Design the spinning shaft of a robot joint drive: 2,420 rpm, 0.6 N m at most, indoors, in grease at the gear end. Make 450 a year. Along the axis, z = 0 is the front bearing's gear-side face.

- Gear input (wave generator): bore 14 with a flat 0.6 deep, z 16.5 to 24.5. It must not creep off.
- Rubber seal lip for a 16 mm track, z 0.5 to 3.5.
- Front bearing 17 x 26 x 5, z -5 to 0.
- Motor rotor: bore 26, bonded, z -26.5 to -8.5.
- Rear bearing 15 x 24 x 5, z -32.5 to -27.5.
- Brake hub: bore 15 with a 0.4 flat, bonded, z -39.8 to -35.
- Magnet carrier: steel, bore 13.99, pressed on, z -44 to -40. Another bearing starts at -44.

A 10 mm cable tube, which turns only with the joint, runs through the middle. The joint's output closes the space at z = 27.5.

Everything slides on from one end or the other, so the diameters fall away from the rotor seat both ways: 17, 16 and 14 towards the gear, 15 and 14 towards the tail. Each bearing then touches only its own seat.

The 11 mm bore leaves 0.5 mm round the cable tube. Under the gear's flat only 0.9 mm of wall remains, so I use 7075 rather than a softer alloy. It is turned from bar, with the flats milled afterwards. The seal lip runs at 2 m/s on bare aluminium, so the wear of its track is to be tested.

The gear seat is 14.02 mm, a 0.02 press fit. The flat backs it up, and a groove takes a 14 x 1 circlip against creep. The rotor seat is 25.96, which leaves room for adhesive, and a 28 mm collar stops the rotor at the right depth. The tail is 14.02, for 0.03 of grip in the carrier. The shaft ends at z = 27, clear of the joint's output.

CAD program (CadQuery, mm):

```python
"""Large rotor shaft."""

import cadquery as cq

# The motor end of a joint. The reducer's seat is z = 0, and the motor lies below it.
stack = 14
rotor_bore = 26
generator_top = 24.5

STACK_TOP = -10.5
CAP_FLANGE = 2
FRONT_BEARING, REAR_BEARING, SEAL = (17, 26, 5), (15, 24, 5), (16, 22, 3)  # 6803, 6802, lip seal
TUBE_BEARING = (9, 14, 4.5)  # 679-2RS behind the shaft's tail: it centres the joint's encoder disc, and its seals keep the reducer's grease in
SHAFT_BORE, FLAT, BRAKE_FLAT, GENERATOR, GENERATOR_BORE, CIRCLIP_GROOVE = 11, 0.6, 0.4, 8, 14, 13.4
BRAKE_HUB = (-5.3, -0.5)
PILLAR = 21
MOTOR_CARRIER = 7
CARRIER_HUB = 4
PLAY, TIGHT = 0.04, 0.01  # on the diameter: of a pilot; of a bearing seat (k5) and of what centres the shaft (H6/h6)
PRESS = 0.02
SHAFT_TAIL = TUBE_BEARING[1] + PRESS

end = STACK_TOP - stack - 8
cap = end - CAP_FLANGE
board_seat = cap - PILLAR
tail = board_seat + MOTOR_CARRIER + TUBE_BEARING[2]

# It steps down toward both ends, so that each bearing touches only its own seat.
# The generator's press fit holds 2.8 N m at half its interference, five times the large motor's peak.
front, rear, rotor = (FRONT_BEARING[0] + TIGHT) / 2, (REAR_BEARING[0] + TIGHT) / 2, (rotor_bore - PLAY) / 2
nose, track, brake, carrier = (GENERATOR_BORE + PRESS) / 2, SEAL[0] / 2, (REAR_BEARING[0] - PLAY) / 2, SHAFT_TAIL / 2
lead_in = (GENERATOR_BORE - PLAY) / 2
bore = SHAFT_BORE / 2
groove, collar, shoulder = generator_top, STACK_TOP + 2, end + REAR_BEARING[2]
top = groove + 2.5

shaft_section = [
    (bore, top - 0.3), (bore + 0.3, top), (lead_in - 0.3, top), (lead_in, top - 0.3),
    (lead_in, groove + 1.1), (CIRCLIP_GROOVE / 2, groove + 1.1), (CIRCLIP_GROOVE / 2, groove), (nose, groove),  # groove for a DIN 471 circlip, 14 x 1
    (nose, groove - GENERATOR), (track - 0.3, groove - GENERATOR), (track, groove - GENERATOR - 1.2),  # the generator's shoulder, the lip's lead-in
    (track, 0.5), (front, 0), (front, -FRONT_BEARING[2]), (9.8, -FRONT_BEARING[2]), (9.8, collar + 2),
    (rotor + 1, collar + 2), (rotor + 1, collar), (rotor, collar),
    (rotor, shoulder + 1.4), (rotor - 0.4, shoulder + 1), (front, shoulder + 1), (front, shoulder),
    (rear, shoulder), (rear, end), (brake, end - 0.5), (brake, tail + CARRIER_HUB),
    (carrier, tail + CARRIER_HUB), (carrier, tail + 0.3), (carrier - 0.3, tail),
    (bore + 0.6, tail), (bore, tail + 0.6),
]

# Height above the axis, and from where to where: one locks the wave generator, one the brake's hub.
shaft_flats = [
    (GENERATOR_BORE / 2 - FLAT, generator_top - GENERATOR, generator_top + 3),
    (REAR_BEARING[0] / 2 - BRAKE_FLAT, tail - 2, cap + BRAKE_HUB[1]),
]

shaft = cq.Workplane("XZ").polyline(shaft_section).close().revolve(360, (0, 0, 0), (0, 1, 0))
for height, low, high in shaft_flats:
    shaft = shaft.cut(
        cq.Workplane("XY", origin=(height, 0, low)).box(20 - height, 40, high - low, centered=(False, True, False))
    )

result = shaft
```
